This is the base of a bench wet sharpener: it holds 150 ml of water under a 114.3 × 38.1 mm stone, drains when tipped back, and keeps mains parts dry and ventilated. From its centre at bench level (x along the shafts, z up), the stone's middle is at (80, 0, 81); two 16 mm bushes lie 36.8 to 49.8 mm either side, under straps with screws 35 mm apart, and carry 50 N on the stone plus 61 N of belt pull. The motor's M4 feet, 58 × 44 mm, centre on (-75, 12.3) at z 14, reach 80 °C and need belt adjustment along y; an M6 idler axle at y -49.2, z 43 is held at x -19 and 15, with 1 mm of travel up and 2 down. The cover meets a 296 × 176 mm rim at z 45, with screws at (±131, ±68) and (28, ±68); a 6.2 mm cord enters the rear wall at x -45, z 26. Posts with their tops at z 20 take the screws of a capacitor at (-84, -45) and of two cord clamps at (-70, 69) and (-92, 69). Foam under the cover's roof seals the ends of the trough's side walls; it slopes down to front and rear at 43 degrees on the stone's -x side and 36 on the other, 32.3 and 22.3 mm from the shaft's axis. Yearly need: 20,000.

Bushes, idler and motor must stay in line, so one moulding carries them all. Flame-retardant ABS suits mains parts, and 20,000 a year pays for the mould. But under load it softens at about 80 °C, which would leave the motor's clamped pads no margin: they would creep, and the belt would slacken. So the housing is moulded in a flame-retardant PC/ABS with a heat deflection temperature of at least 95 °C at 1.8 MPa, 15 °C above the motor's feet.

The skin is 3 mm thick with 2.5 degrees of draft. Bearing towers, screw wells and motor pads are hollow from below, so their walls stay near 3 mm too. The tower tops lie 0.4 mm under the shaft's axis, which leaves the straps something to pinch.

The trough's side walls rise to z 80.6. Two rear openings cap the water at z 35.5, 45 mm lower, and a 45 degree ramp leads to them for emptying. The trough holds 188 ml with the stone in.

The idler's axle sits in two forks, 3.2 mm thick with parallel faces for clamping, and 6.2 mm slots give its travel. The motor's slots allow 0.75 mm each way.

A baffle, cut out for the lower part of a 48 mm air hole, parts motor from drive. Air enters by eight floor slots and leaves by ten in the rear wall; one slide forms all the rear ports.

The model, in CadQuery:

```python
"""Bottom housing, moulded in flame-retardant PC/ABS: heat deflection temperature at least 95 C at 1.8 MPa."""

import math
import cadquery as cq

LENGTH, DEPTH, CORNER = 296, 176, 20
FLOOR, SEAM, SEAL_GAP = 5, 45, 1.5
WALL = 3
TONGUE = 3
STEP, RIM, REBATE = SEAM - SEAL_GAP / 2, SEAM + SEAL_GAP / 2, TONGUE - SEAL_GAP + 0.4
TOP_DRAFT, BOTTOM_DRAFT, BOSS_DRAFT, BOTTOM_EDGE = 2.5, 2.5, 0.6, 8
HUMP_R = 38
HUMP_SLOPE = 43
TAIL_R, TAIL_SLOPE = 28, 36
FEET = [(x, y) for x in (-131, 131) for y in (-68, 68)]
SCREWS = FEET + [(28, y) for y in (-68, 68)]
SCREW_WELL, BOSS, PILOT, PILOT_DEEP = 15.6, 8.4, 3.4, 13  # for 4.2 tapping screws
TROUGH_FLOOR, OVERFLOW, RAMP = 17.5, 35.5, 17  # tipped back 45 degrees, the trough empties over its ramp
DRAIN, DRAIN_PITCH = (29, 6), 33  # two openings in the rear wall
GABLES = (-1, HUMP_R, HUMP_SLOPE), (1, TAIL_R, TAIL_SLOPE)  # the roofs left and right of the stone
RIB = 1.8
FOAM_SET = 2.7
WEEP, WEEPS = 4, [(x, -45) for x in (32, 128)]  # let out what seeps past a bulkhead
TOWER, TOWER_GAP = (18, 54), 74
BAFFLE_X, EYE = -29.5, 24  # wall between motor bay and drive bay; the fan draws through its eye
INLET, INLET_PITCH, INLETS = (3, 64), 7, (-8, -7, -6, -2, -1, 0, 1, 2)  # floor slots, in pitches from the motor's middle
OUTLET, OUTLET_PITCH, OUTLETS, OUTLET_AT = (3.5, 27), 6.5, 10, (6, 27.5)  # slots in the drive bay's rear wall
CORD_X = -45
CORD_Z = 26
CORD_HOLE, CORD_SEAT, CORD_PANEL = (12, 10.8), 17, 2.2  # for a 12 x 10.8 strain relief bushing, panel 2.4 at most
POST_TOP = 20
CLAMPS = [(-70, 69), (-92, 69)]
CAPACITOR = (-84, -45)
STONE_X = 80
AXIS = 81
BUSH_D = 16
STRAP_HOLES = 35
SADDLE = AXIS - 0.4  # top of a tower: the gap under the strap lets its screws pinch the bush
TOWER_X = [STONE_X + side * (TOWER_GAP + TOWER[0]) / 2 for side in (-1, 1)]
STRAP_SCREWS = [(x, side * STRAP_HOLES / 2) for x in TOWER_X for side in (-1, 1)]
CENTRES = 62.15
IDLER_Z = 43
MOTOR_X = -75
MOTOR_Z = 52
MOTOR_PAD = 14
MOTOR_FEET = (58, 44)
MOTOR_SLOT, TAKE_UP = 4.5, 1  # the bolts' slots let the first belt be tightened wherever the idler is set
IDLER_POSTS, IDLER_POST, POST_REACH = (-19, 15), 2.8, 13
FORK_T, FORK_TOP = 3.2, 54  # each post ends in a fork with parallel faces, which the idler's screw clamps between two washers
IDLER_SLOT, IDLER_TAKE_UP = 6.2, 2  # the idler is pressed down its slots to tighten the second belt
IDLER_Y = -math.sqrt(CENTRES**2 - (AXIS - IDLER_Z) ** 2)
MOTOR_Y = IDLER_Y + math.sqrt(CENTRES**2 - (MOTOR_Z - IDLER_Z) ** 2)
MOTOR_BOLTS = [(MOTOR_X + i * MOTOR_FEET[0] / 2, MOTOR_Y + k * MOTOR_FEET[1] / 2) for i in (-1, 1) for k in (-1, 1)]


def tan(degrees):
    return math.tan(math.radians(degrees))


def drafted(at, length, width, radius, end, root, draft):
    """An upright block, or with no radius a round post, sized at its end; it grows by the draft toward its root."""
    grow = abs(end - root) * tan(draft)
    if radius:
        outline = cq.Sketch().rect(length + 2 * grow, width + 2 * grow).vertices().fillet(radius + grow)
    else:
        outline = cq.Sketch().circle(length / 2 + grow)
    plane = cq.Plane((*at, root), (1, 0, 0), (0, 0, end - root))
    return cq.Workplane(plane).placeSketch(outline).extrude(abs(end - root), taper=draft)


def post(at, d, end, root, draft=BOSS_DRAFT):
    return drafted(at, d, d, 0, end, root, draft)


def pilot(at, mouth, end):
    """A tapping screw's hole."""
    return post(at, PILOT - 2 * abs(end - mouth) * tan(BOSS_DRAFT), end, mouth)


def baffle(thick, end, root):
    return drafted((BAFFLE_X, 0), thick, 2 * DEPTH, 0.5, end, root, BOSS_DRAFT)


def drive_walls(thick, end, root):
    """The bottom housing's baffle and the idler's two posts."""
    posts = [drafted((x, -DEPTH / 2), thick, DEPTH + 2 * (IDLER_Y + POST_REACH), 0.5, end, root, BOSS_DRAFT) for x in IDLER_POSTS]
    return posts + [baffle(thick, end, root)]


def walls(inset, start, high, draft):
    """The housing's plan, drawn up or down from the joint."""
    outline = cq.Sketch().rect(LENGTH - 2 * inset, DEPTH - 2 * inset).vertices().fillet(CORNER - inset)
    plane = cq.Plane((0, 0, start), (1, 0, 0), (0, 0, high))
    return cq.Workplane(plane).placeSketch(outline).extrude(abs(high), taper=draft)


def tub(inset):
    body = walls(inset, STEP, FLOOR + inset - STEP, BOTTOM_DRAFT)
    return body.faces("<Z").edges().fillet(BOTTOM_EDGE - inset)


def hollow_posts(inset):
    """Bearing towers, screw wells and motor pads, this far under their skin; they are cored from below."""
    root = FLOOR + 1 - 2 * bool(inset)
    posts = cq.Workplane("XY")
    for x in TOWER_X:
        posts = posts.union(drafted((x, 0), TOWER[0] - 2 * inset, TOWER[1] - 2 * inset, 4 - inset, SADDLE - inset, root, 1))
    posts = posts.cut(cq.Workplane("YZ", origin=(STONE_X, 0, AXIS)).circle(BUSH_D / 2 + inset).extrude(TOWER_GAP, both=True))
    for at in STRAP_SCREWS if inset else ():
        posts = posts.cut(post(at, PILOT + (BOSS - PILOT) * inset / WALL, SADDLE - PILOT_DEEP - inset, SADDLE))
    for at in SCREWS:
        posts = posts.union(post(at, SCREW_WELL - 2 * inset, RIM - inset, root))
    for at in MOTOR_BOLTS:
        posts = posts.union(post(at, 19 - 2 * inset, MOTOR_PAD - inset, root, 2))
    return posts


def trough_bed(inset):
    """What lies this far under the trough's floor and its ramp."""
    foot = DEPTH / 2 - WALL - RAMP
    bed = (
        cq.Workplane("YZ", origin=(STONE_X, 0, 0))
        .polyline([(-DEPTH, -FLOOR), (foot + SEAM, -FLOOR), (foot + SEAM, TROUGH_FLOOR + SEAM), (foot, TROUGH_FLOOR), (-DEPTH, TROUGH_FLOOR)])
        .close()
    )
    if inset:
        bed = bed.offset2D(-inset)
    return bed.extrude(TOWER_GAP, both=True)


def under_trough():
    return drafted((STONE_X, 0), TOWER_GAP - 2.6, DEPTH - 10, 2, OVERFLOW, FLOOR - 1, 1).intersect(trough_bed(WALL))


def trough():
    """Its side walls are the bulkheads: they rise to the shaft, and their sloping ends press into seals under the roof."""
    tray = cq.Workplane("XY")
    for side, radius, slope in GABLES:
        apex, low = AXIS + (radius - WALL - FOAM_SET) / math.cos(math.radians(slope)), RIM + REBATE - 0.05  # its ends fill the rebate
        eave = (apex - low) / tan(slope)
        tray = tray.union(
            cq.Workplane("YZ", origin=(STONE_X, 0, 0))
            .polyline([(-DEPTH, 0), (DEPTH, 0), (DEPTH, low), (eave, low), (0, apex), (-eave, low), (-DEPTH, low)])
            .close()
            .extrude(side * TOWER_GAP)
        )
    tray = tray.intersect(drafted((STONE_X, 0), TOWER_GAP + 2 * RIB, 2 * DEPTH, 1, SADDLE, FLOOR, BOSS_DRAFT))
    tray = tray.cut(drafted((STONE_X, 0), TOWER_GAP - 2 * SADDLE * tan(1), 2 * DEPTH, 1, 0, AXIS, 1).cut(trough_bed(0)))
    return tray.cut(cq.Workplane("YZ", origin=(STONE_X, 0, AXIS)).circle(BUSH_D / 2).extrude(TOWER_GAP, both=True))


CORD_PORT = cq.Plane(
    (CORD_X, DEPTH / 2 - (STEP - CORD_Z) * tan(BOTTOM_DRAFT), CORD_Z),
    (1, 0, 0),
    (0, math.cos(math.radians(BOTTOM_DRAFT)), -math.sin(math.radians(BOTTOM_DRAFT))),
)


def rear_ports(long):
    """Cord hole with its sunk seat, drain and air outlet, from inside the rear wall outward."""
    inside = cq.Workplane("XZ", origin=(0, DEPTH / 2 - 2.5 * WALL, 0))
    outside = cq.Workplane(CORD_PORT).workplane(offset=CORD_PANEL - WALL).rect(2 * CORD_SEAT, 2 * CORD_SEAT).extrude(long)
    seat = inside.center(CORD_X, CORD_Z).circle(CORD_SEAT / 2).extrude(-long).intersect(outside)
    cord = cq.Sketch().circle(CORD_HOLE[0] / 2).rect(CORD_SEAT, CORD_HOLE[1], mode="i")
    hole = inside.center(CORD_X, CORD_Z).placeSketch(cord).extrude(-long)
    drain = (
        inside.center(STONE_X, OVERFLOW + DRAIN[1] / 2)
        .rarray(DRAIN_PITCH, 1, 2, 1)
        .rect(*DRAIN)
        .extrude(-long)
        .edges("|Y")
        .fillet(1.5)
    )
    outlet = inside.center(*OUTLET_AT).rarray(OUTLET_PITCH, 1, OUTLETS, 1).slot2D(OUTLET[1], OUTLET[0], 90).extrude(-long)
    return seat.union(hole).union(drain).union(outlet)


bottom = tub(0).union(walls(WALL / 2 + 0.15, STEP, TONGUE, TOP_DRAFT))
bottom = bottom.cut(tub(WALL)).cut(walls(WALL, STEP, TONGUE, 0))
inside = tub(WALL / 2).union(walls(WALL / 2 + 0.15, STEP, SEAM, TOP_DRAFT))
for wall in (trough(), *drive_walls(IDLER_POST, RIM - 0.3, FLOOR + 1)):
    bottom = bottom.union(wall.intersect(inside))
bottom = bottom.union(hollow_posts(0))
bottom = bottom.cut(hollow_posts(WALL)).cut(under_trough())

# forks
fork_foot = FLOOR + WALL
fork_half = POST_REACH - (FORK_TOP - fork_foot) * tan(2)
slot_r, slot_z = IDLER_SLOT / 2, IDLER_Z - IDLER_TAKE_UP
slot_half = slot_r + SEAM * tan(1.5)
for x in IDLER_POSTS:
    fork = (
        cq.Workplane("YZ", origin=(x, IDLER_Y, 0))
        .polyline([(-POST_REACH, fork_foot), (POST_REACH, fork_foot), (fork_half, FORK_TOP), (-fork_half, FORK_TOP)])
        .close()
        .extrude(FORK_T / 2, both=True)
    )
    notch = (
        cq.Workplane("YZ", origin=(x, IDLER_Y, slot_z))
        .moveTo(-slot_r, 0)
        .threePointArc((0, -slot_r), (slot_r, 0))
        .lineTo(slot_half, SEAM)
        .lineTo(-slot_half, SEAM)
        .close()
        .extrude(WALL, both=True)
    )
    bottom = bottom.union(fork).cut(notch)

bottom = bottom.cut(cq.Workplane("YZ", origin=(BAFFLE_X, MOTOR_Y, MOTOR_Z)).circle(EYE).extrude(WALL, both=True))
for at in CLAMPS + [CAPACITOR]:
    bottom = bottom.union(post(at, BOSS, POST_TOP, FLOOR + 1))
bottom = bottom.union(drafted((CAPACITOR[0] - 42, CAPACITOR[1]), RIB, 20, 0.5, POST_TOP, FLOOR + 1, BOSS_DRAFT))  # rib under the capacitor
for at in CLAMPS + [CAPACITOR]:
    bottom = bottom.cut(pilot(at, POST_TOP, FLOOR + WALL))
for at in STRAP_SCREWS:
    bottom = bottom.cut(pilot(at, SADDLE, SADDLE - PILOT_DEEP))
bottom = bottom.cut(cq.Workplane("XY", origin=(0, 0, RIM)).pushPoints(SCREWS).circle(4.6 / 2).extrude(-2 * WALL))
bottom = bottom.cut(
    cq.Workplane("XY", origin=(0, 0, MOTOR_PAD))
    .pushPoints(MOTOR_BOLTS)
    .slot2D(TAKE_UP + MOTOR_SLOT, MOTOR_SLOT, 90)
    .extrude(-WALL)
)
bottom = bottom.cut(
    cq.Workplane("XY", origin=(0, 0, FLOOR))
    .pushPoints([(MOTOR_X + k * INLET_PITCH, MOTOR_Y) for k in INLETS])
    .slot2D(INLET[1], INLET[0], 90)
    .extrude(WALL)
)
bottom = bottom.cut(cq.Workplane("XY", origin=(0, 0, FLOOR)).pushPoints(WEEPS).circle(WEEP / 2).extrude(WALL))
bottom = bottom.cut(rear_ports(4 * WALL))

result = bottom
```
